- Needed: 200 a year, for the undriven end of a tilting welding table.
- Datum: the tilt axis; distances along it are from the table's centre.
- Bearing: sealed, self-aligning, 50 × 90 × 23 mm, from 246 to 269 mm. The drive at the other end locates the table, so this outer ring must be free to slide.
- Below: a shimmed steel upright, 118.5 mm under the axis, with M12 threads at ±80 mm to the sides, 216 and 312 mm out. A cable bush begins 338 mm out.
- Cables of 9 and 13 mm leave through the shaft's bore, outward.
- A 760 mm disc tilts ±65° overhead; its underside passes 92 mm from the axis.
- Load: 1.4 kN down, no tilt torque. Spatter and dust.

The load is small: 1,400 N on the bearing's 90 × 23 mm is 0.7 MPa. What counts is a stiff, true seat that fits under the disc, so the bracket is sand-cast in iron and then milled.

A 40 mm wall rises from a 200 × 133 mm sole and ends in an 84 mm arc round the axis. Even at 65° the disc passes it with about 6 mm to spare. The sole ends 330 mm out, short of the cable bush.

The bearing's bore is 90.03 mm, a sliding fit, and 24.5 mm deep. The ring has 1.5 mm to move before it meets the shoulder, which covers heat growth and assembly errors. The shoulder's 80 mm bore runs right through and lets the cables out.

The sole is 20 mm thick. A rough cast surface would seat the screws' heads unevenly, so each gets a 24 mm spot face, 1.5 mm deep.

The part in build123d (millimetres):

```python
"""Tail bracket."""

import functools
import math
from collections import namedtuple
from build123d import *

TILT_H = 835
STOCK, DRAFT, LEAD = 2.5, 1.2, 0.8  # castings: machining stock, degrees of draft; lead-in of a seat
CLEAR = {3: 3.4, 4: 4.5, 5: 5.5, 6: 6.6, 8: 9, 10: 11, 12: 13.5}  # ISO 273 clearance holes
UP = (Align.CENTER, Align.CENTER, Align.MIN)


def top(x=0, y=0, z=0):
    return Plane((x, y, z), (1, 0, 0), (0, 0, 1))


def bottom(x=0, y=0, z=0):
    return Plane((x, y, z), (1, 0, 0), (0, 0, -1))


def right(x=0, y=0, z=0):
    return Plane((x, y, z), (0, 1, 0), (1, 0, 0))


def front(x=0, y=0, z=0):
    return Plane((x, y, z), (1, 0, 0), (0, -1, 0))


def back(x=0, y=0, z=0):
    return Plane((x, y, z), (-1, 0, 0), (0, 1, 0))


def outline(points):
    """A sketch through corners (x, y) or (x, y, radius)."""
    turns = []
    for k, point in enumerate(points):
        before, here, after = (Vector(*p[:2]) for p in (points[k - 1], point, points[(k + 1) % len(points)]))
        u, v, radius = (before - here).normalized(), (after - here).normalized(), point[2] if len(point) > 2 else 0
        half = math.radians(u.get_angle(v)) / 2
        reach = radius / math.tan(half)
        turns.append((here + u * reach, here + (u + v).normalized() * (radius / math.sin(half) - radius) if radius else None, here + v * reach))
    with BuildSketch() as sketch:
        with BuildLine():
            for k, (start, middle, end) in enumerate(turns):
                if (start - turns[k - 1][2]).length > 1e-6:
                    Line(turns[k - 1][2], start)
                if middle is not None:
                    ThreePointArc(start, middle, end)
        make_face()
    face = sketch.sketch.face()
    return Sketch([face if face.normal_at().Z > 0 else -face])


def rounded(x0, y0, x1, y1, radius=0):
    return outline([(x0, y0, radius), (x1, y0, radius), (x1, y1, radius), (x0, y1, radius)])


def pad(sketch, at, height, taper=0, mode=Mode.ADD):
    """Extrudes a sketch from a work plane; a negative height goes down."""
    face = (at * sketch).face()
    extrude(face if height > 0 else -face, abs(height), taper=taper, mode=mode)


def turned(points, at=Plane.XY, mode=Mode.ADD):
    """Revolves an outline of (radius, height) corners about a work plane's normal."""
    revolve(at.location * (Plane.XZ * outline(points)), Axis(at.origin, at.z_dir), mode=mode)


def drum(d, z0, z1, at=Plane.XY, points=((0, 0),), mode=Mode.ADD):
    with Locations(at.offset(z0)):
        with Locations(*points):
            Cylinder(d / 2, z1 - z0, align=UP, mode=mode)


def hollow(d, z0, z1, at=Plane.XY, points=((0, 0),)):
    drum(d, z0, z1, at, points, Mode.SUBTRACT)


Facing = namedtuple("Facing", "what at")
Bore = namedtuple("Bore", "what at d depth over lead", defaults=(0, 0))
Mouth = namedtuple("Mouth", "what at d lead", defaults=(LEAD,))  # the lead-in of a bore that is cut from its other end
Pocket = namedtuple("Pocket", "what at sketch depth over", defaults=(0,))
Holes = namedtuple("Holes", "what at points d depth kind head", defaults=("drill", None))  # kind: drill, tap, ream, flat (a spot face); head: counterbore (d, height)
Port = namedtuple("Port", "what at depth")  # a drilled way, tapped at its mouth for an M8 plug
Rim = namedtuple("Rim", "what at size slots", defaults=((),))  # the broken edge round the face on a work plane, or round the slots at these points of it
PORT_D = 6.8
PORT_THREAD = 14
SLIDING = 0.03


def rim_wires(skin, rim):
    face = skin.filter_by(rim.at).filter_by(lambda face: abs(rim.at.to_local_coords(face.center()).Z) < 0.01).sort_by(SortBy.AREA)[-1]
    return [face.inner_wires().sort_by_distance(rim.at.from_local_coords(Vector(*point)))[0] for point in rim.slots] or [face.outer_wire()]


def machine(cuts):
    for cut in cuts:
        if isinstance(cut, Facing):
            split(bisect_by=cut.at, keep=Keep.BOTTOM)
        elif isinstance(cut, Rim):
            chamfer([edge for wire in rim_wires(faces(), cut) for edge in wire.edges()], cut.size)
        elif isinstance(cut, Pocket):
            pad(cut.sketch, cut.at.offset(-cut.depth), cut.depth + cut.over, mode=Mode.SUBTRACT)
        elif isinstance(cut, Holes):
            hollow(cut.d, -cut.depth, 0, cut.at, cut.points)
            if cut.head:
                hollow(cut.head[0], 0, cut.head[1], cut.at, cut.points)
        elif isinstance(cut, Port):
            hollow(PORT_D, -cut.depth, 0, cut.at)
            hollow(8, -PORT_THREAD, 0, cut.at)
        elif isinstance(cut, Mouth):
            turned([(0, -cut.lead), (cut.d / 2, -cut.lead), (cut.d / 2 + cut.lead, 0), (0, 0)], cut.at, Mode.SUBTRACT)
        elif cut.lead:
            r = cut.d / 2
            turned([(0, -cut.depth), (r, -cut.depth), (r, -cut.lead), (r + cut.lead, 0), (0, 0)], cut.at, Mode.SUBTRACT)
        else:
            hollow(cut.d, -cut.depth, cut.over, cut.at)


Bearing = namedtuple("Bearing", "bore outer width balls")
TAIL_BEARING = Bearing(50, 90, 23, 10)
FLOAT = 1.5  # the drive at the other end locates the table, so this bearing's outer ring slides in its seat, with this much room at the shoulder
UPRIGHT_TOP = 715
TILT_SEAT_Y, BRACKET_R, BRACKET_SOLE, BRACKET_Y, BRACKET_T = -246, 84, 100, (-330, -197), 20
SPOT_FACE = (24, 1.5)  # under each screw's head: diameter, depth
BULKHEAD, SHIM_T = 40, 1.52  # each shim is picked from 0.3 to 3 thick, to bring the two brackets into line
BRACKET_DROP = TILT_H - UPRIGHT_TOP - SHIM_T
BRACKET_BOLTS = [(x, y) for x in (-80, 80) for y in (-216, -312)]
TILT_SEAT, TILT_BACK = back(y=TILT_SEAT_Y), front(y=TILT_SEAT_Y - BULKHEAD)


@functools.cache
def bracket_outside():
    sole, r = -BRACKET_DROP - STOCK, BRACKET_R
    with BuildPart() as bracket:
        pad(outline([(-r - 4, sole), (r + 4, sole), (r, r, r), (-r, r, r)]), back(y=TILT_SEAT_Y - BULKHEAD - 12), BULKHEAD + 24)
        root, crown, middle = BULKHEAD / 2 + STOCK + 4.5, BULKHEAD / 2 + STOCK, TILT_SEAT_Y - BULKHEAD / 2
        pad(outline([(middle - root, sole), (middle + root, sole), (middle + crown, r + 5), (middle - crown, r + 5)]), right(-r - 10), 2 * r + 20, mode=Mode.INTERSECT)
        pad(rounded(-BRACKET_SOLE, BRACKET_Y[0], BRACKET_SOLE, BRACKET_Y[1], 6), top(z=sole), BRACKET_T + STOCK, DRAFT)
    return bracket.part


@functools.cache
def bracket_casting(core):
    with BuildPart() as bracket:
        add(bracket_outside())
        hollow(core, -BULKHEAD - 10, 10, TILT_SEAT)
    return bracket.part


TAIL_CORE = 74
BRACKET_CUTS = [
    Facing("sole", bottom(z=-BRACKET_DROP)),
    Holes("screws", bottom(z=-BRACKET_DROP), [(x, -y) for x, y in BRACKET_BOLTS], CLEAR[12], BRACKET_T),
    Holes("spot faces", top(z=BRACKET_T - BRACKET_DROP), BRACKET_BOLTS, *SPOT_FACE, "flat"),
    Bore("inner face", TILT_SEAT, 2 * BRACKET_R + 12, 0, 9),
    Bore("outer face", TILT_BACK, 2 * BRACKET_R + 12, 0, 9),
]
TAIL_BRACKET_CUTS = BRACKET_CUTS + [Bore("seat of the bearing", TILT_SEAT, TAIL_BEARING.outer + SLIDING, TAIL_BEARING.width + FLOAT, lead=LEAD),
                                    Bore("shoulder", TILT_SEAT.offset(-TAIL_BEARING.width - FLOAT), 80, BULKHEAD - TAIL_BEARING.width)]

with BuildPart() as bracket:
    add(bracket_casting(TAIL_CORE))
    machine(TAIL_BRACKET_CUTS)

result = bracket.part
```
